- Four of these carry each pair of transformer coils, one inside the other, and insulate them from an earthed steel clamp.
- Datum: the axis of a 12.5 hole in the clamp's top face, z = 0; the wall is 5 thick. The coils' arcs are centred 131.5 from this axis, and the block points along that radius.
- The clamp's flat is 35 wide and runs at 45° to the block.
- The coils' undersides lie on z = 50, on a 3 mm rubber pad. Inner coil: radius 83 to 120; the former inside it, radius 81 to 83, hangs down to z = 35, and the block must clear it. Outer coil: 145 to 190.
- A 2 mm film barrier stands between them at mid-radius 132, its edge on z = 50. Below that it is notched 52 wide for the block.
- Load: 3 kN from a pressure screw above, plus a quarter of 180 kg of coils, doubled for a jerk on the crane: 3.9 kN.
- Cooling air must reach the coils from below.
- 3,600 a year.

The block carries 3.9 kN in compression, insulates, and sets three parts in their places. At 3,600 a year a mould pays, so it is epoxy, moulded in one piece with 1° of draft on the body.

The body is 47 high, which with the pad brings the coils to 50. It runs from radius 85 to 186, under both coils, and is only 48 wide, so most of the ring stays open to the air. It meets the clamp's flat on about 2,200 mm²: 3,900 / 2,200 = 1.8 MPa.

A tooth stands up between the coils, from radius 121 to 144, with 1 of play to each. Its 3° sides lead the coils in as they are lowered. A curved groove in it takes the barrier: 2.6 wide at the floor and 5.2 at the mouth, so the film finds its way in.

Below, a 12 mm peg drops into the clamp's hole. It is as long as the wall is thick.

The model, in CadQuery:

```python
"""Lower block."""

import math
import cadquery as cq

BASE_H = 50
FOOT_H = 30
TUBE_H = 100
TUBE_T = 5
LOWER_CLAMP_Z = BASE_H + FOOT_H + TUBE_H / 2
ARC_X = 87
COIL_Z0 = 230
LV_R0, LV_PACKET, DUCT, WRAP_T = 83, 8, 6, 1  # three packets of six turns
LV_R1 = LV_R0 + 3 * LV_PACKET + 2 * DUCT
BARRIER_R = 132
BARRIER_T = 2
BARRIER_PLAY = 0.3
HV_R0 = 145
BLOCK_X = 180
BLOCK_DY = BLOCK_X - ARC_X
BLOCK_R = math.hypot(BLOCK_DY, BLOCK_DY)
BLOCK_R0, BLOCK_R1, BLOCK_W, BLOCK_CORNER, BLOCK_DRAFT, PAD_T = 85, 186, 48, 3, 1, 3
LOWER_BLOCK_H = COIL_Z0 - PAD_T - LOWER_CLAMP_Z - TUBE_H / 2
TOOTH_W, TOOTH_H, TOOTH_PLAY, TOOTH_DRAFT, GROOVE_DEPTH = 30, 16, 1, 3, 16
PEG_D = 12
BLOCK_IN, BLOCK_OUT = BLOCK_R0 - BLOCK_R, BLOCK_R1 - BLOCK_R
TOOTH_R0, TOOTH_R1 = LV_R1 + WRAP_T + TOOTH_PLAY, HV_R0 - TOOTH_PLAY


def block_plan():
    return (
        cq.Sketch()
        .rect(BLOCK_OUT - BLOCK_IN, BLOCK_W)
        .vertices()
        .fillet(BLOCK_CORNER)
    )


def tooth_outline(z):
    """The tooth's outline at height z, drawn in by the draft."""
    inset = z * math.tan(math.radians(TOOTH_DRAFT))
    r0, r1 = TOOTH_R0 + inset, TOOTH_R1 - inset
    y, corner = TOOTH_W / 2 - inset, BLOCK_CORNER - inset
    yc = y - corner
    # corner centres, as angles and distances from the coil's axis
    a0, a1 = math.asin(yc / (r0 + corner)), math.asin(yc / (r1 - corner))
    x0, x1 = (r0 + corner) * math.cos(a0), (r1 - corner) * math.cos(a1)
    # middles of the corner arcs
    m0, m1 = (a0 + 1.5 * math.pi) / 2, (a1 + 0.5 * math.pi) / 2
    mx0, my0 = x0 + corner * math.cos(m0), yc + corner * math.sin(m0)
    mx1, my1 = x1 + corner * math.cos(m1), yc + corner * math.sin(m1)
    # ends of the inner and outer arcs
    px0, py0 = r0 * math.cos(a0), r0 * math.sin(a0)
    px1, py1 = r1 * math.cos(a1), r1 * math.sin(a1)
    return (
        cq.Workplane("XY", origin=(-BLOCK_R, 0, z))
        .moveTo(x0, -y)
        .lineTo(x1, -y)
        .threePointArc((mx1, -my1), (px1, -py1))
        .threePointArc((r1, 0), (px1, py1))
        .threePointArc((mx1, my1), (x1, y))
        .lineTo(x0, y)
        .threePointArc((mx0, my0), (px0, py0))
        .threePointArc((r0, 0), (px0, -py0))
        .threePointArc((mx0, -my0), (x0, -y))
        .close()
        .val()
    )


def tooth():
    """Leads both coils to their places, stands between them, and holds the barrier in its groove."""
    height, gap = PAD_T + TOOTH_H, BARRIER_T / 2 + BARRIER_PLAY
    # the groove's profile is on the far side of the axis, so its seam misses the tooth
    x, z = -BLOCK_R - BARRIER_R, height - GROOVE_DEPTH
    groove = (
        cq.Workplane("XZ")
        .polyline([(x - gap, z), (x + gap, z), (x + 2 * gap, height), (x - 2 * gap, height)])
        .close()
        .revolve(360, (-BLOCK_R, 0, 0), (-BLOCK_R, 1, 0))
    )
    body = cq.Solid.makeLoft([tooth_outline(0), tooth_outline(height)], True)
    return cq.Workplane(obj=body).cut(groove)


block = (
    cq.Workplane(cq.Plane(((BLOCK_IN + BLOCK_OUT) / 2, 0, LOWER_BLOCK_H), (1, 0, 0), (0, 0, -1)))
    .placeSketch(block_plan())
    .extrude(LOWER_BLOCK_H, taper=BLOCK_DRAFT)
)

peg_end_r = PEG_D / 2 - TUBE_T * math.tan(math.radians(TOOTH_DRAFT))
peg = (
    cq.Workplane("XZ")
    .polyline([(0, 0), (PEG_D / 2, 0), (peg_end_r, -TUBE_T), (0, -TUBE_T)])
    .close()
    .revolve(360, (0, 0, 0), (0, 1, 0))
)

result = block.union(tooth().translate((0, 0, LOWER_BLOCK_H))).union(peg)
```
